- Stiffens the 1.9 mm roof of a robot's equipment housing from below, where two sensor masts and a camera guard stand on it.
- Datum: the roof's centre line at the inner face of the rear wall. The side walls' inner faces are 164.1 mm to each side, with inside bends of 1.9 mm radius.
- Guard: two M6 screws from above, 12.1 mm ahead and 25 mm to each side. Its foot tips about a heel 12 mm ahead of them.
- Masts: centres 36.1 mm ahead and 86 mm to each side, each turned 20 degrees outward. Four M5 screws come up from inside on a 42 x 36 mm rectangle, and a cable gland of 24 mm across flats seats on the roof's underside at the centre.
- Loads: 63 N m from the guard, 48 N m from either mast.
- Underside of the roof, in a housing that isn't sealed and only drains, so it can get damp. 60 needed yearly.

Thin roof sheet can't hold threads or spread 63 N m, so the fixings need a thicker plate behind them. I use one plate for all three fittings, 76 x 324 mm, which fills the flat roof from bend to bend and starts at the rear wall.

The guard sets the thickness. Its two screws resist 63 N m on a 12 mm lever, so they pull 5.2 kN, or 2.6 kN each. In 6.35 mm of mild steel an M6 screw has six full threads, and the guard can be screwed down from above with no nut to hold inside.

The masts' screws pass through 5.5 mm clearance holes, since their threads are in the masts. A 36 mm opening at each mast's centre lets the gland seat on the roof itself and leaves room for a socket spanner. About 7 mm of plate remains between that opening and the nearest screw hole. The plate is laser cut, tapped for the guard and welded under the roof, then painted with the housing against the damp.

CAD program (build123d, mm):

```python
"""Roof doubler. x runs ahead, y to the left and z up from the plate's underside.
The origin lies on the roof's centre line, 44.1 mm ahead of the rear wall's inner face."""

import math
from build123d import *

THIN = 1.9
THICK = 6.35
CLEAR = {3: 3.4, 4: 4.5, 5: 5.5, 6: 6.6, 8: 9, 14: 15}  # clearance holes
BACK = -46
TIER = 166
MAST_X = -8
MAST_Y = 86
MAST_YAW = 20
MAST_GLANDS = [(MAST_X, s * MAST_Y) for s in (-1, 1)]  # M20
MAST_SCREWS = [(a * 21, b * 18) for a in (-1, 1) for b in (-1, 1)]
GUARD_SCREWS = [(-32, -25), (-32, 25)]


def polar(start, length, angle):
    return (start[0] + length * math.cos(math.radians(angle)), start[1] + length * math.sin(math.radians(angle)))


def swung(point, angle, origin=(0, 0)):
    return polar(polar(origin, point[0], angle), point[1], angle + 90)


def heading(a, b):
    """Direction of the line that touches circles a and b (x, y, radius) and keeps them on its left; a negative radius lies on its right."""
    return math.degrees(math.atan2(b[1] - a[1], b[0] - a[0]) + math.asin((a[2] - b[2]) / math.dist(a[:2], b[:2])))


def corner(point, before, after, radius):
    """The circle that rounds a corner between two headings."""
    turn = (after - before + 180) % 360 - 180
    radius = math.copysign(radius, turn)
    return (*polar(point, radius / math.cos(math.radians(turn / 2)), before + turn / 2 + 90), radius)


def taut(circles):
    """The face inside a line drawn counter-clockwise round circles."""
    edges, count = [], len(circles)
    for k, here in enumerate(circles):
        ahead = circles[(k + 1) % count]
        before, after = heading(circles[k - 1], here), heading(here, ahead)
        if here[2]:
            turn = (after - before) % 360 if here[2] > 0 else -((before - after) % 360)
            edges.append(Edge.make_three_point_arc(*(polar(here, here[2], before + f * turn - 90) for f in (0, 0.5, 1))))
        edges.append(Edge.make_line(polar(here, here[2], after - 90), polar(ahead, ahead[2], after - 90)))
    return Face(Wire(edges))


def outline(points, radius=0):
    """A counter-clockwise outline: (x, y) is a corner, rounded by radius; (x, y, r) is a boss about that centre."""
    sharp = [p if len(p) == 3 else (*p, 0) for p in points]
    return taut([p if len(p) == 3 else corner(p, heading(sharp[k - 1], sharp[k]), heading(sharp[k], sharp[(k + 1) % len(points)]), radius) for k, p in enumerate(points)])


def oblong(x0, x1, y0, y1, radius=0):
    return outline([(x0, y0), (x1, y0), (x1, y1), (x0, y1)], radius)


def discs(points, d, plane=Plane.XY):
    return [plane * Pos(*p) * Face(Wire.make_circle(d / 2)) for p in points]


def on_roof(points, s):
    """Points of a mast's foot, as they lie on the roof."""
    return [swung(p, s * MAST_YAW, (MAST_X, s * MAST_Y)) for p in points]


with BuildPart() as plate:
    extrude(oblong(BACK + THIN, 32, 2 * THIN - TIER, TIER - 2 * THIN, 2), THICK)
    extrude(discs(on_roof(MAST_SCREWS, -1) + on_roof(MAST_SCREWS, 1), CLEAR[5]) + discs(MAST_GLANDS, 36) + discs(GUARD_SCREWS, 6), THICK, mode=Mode.SUBTRACT)

result = plate.part
```
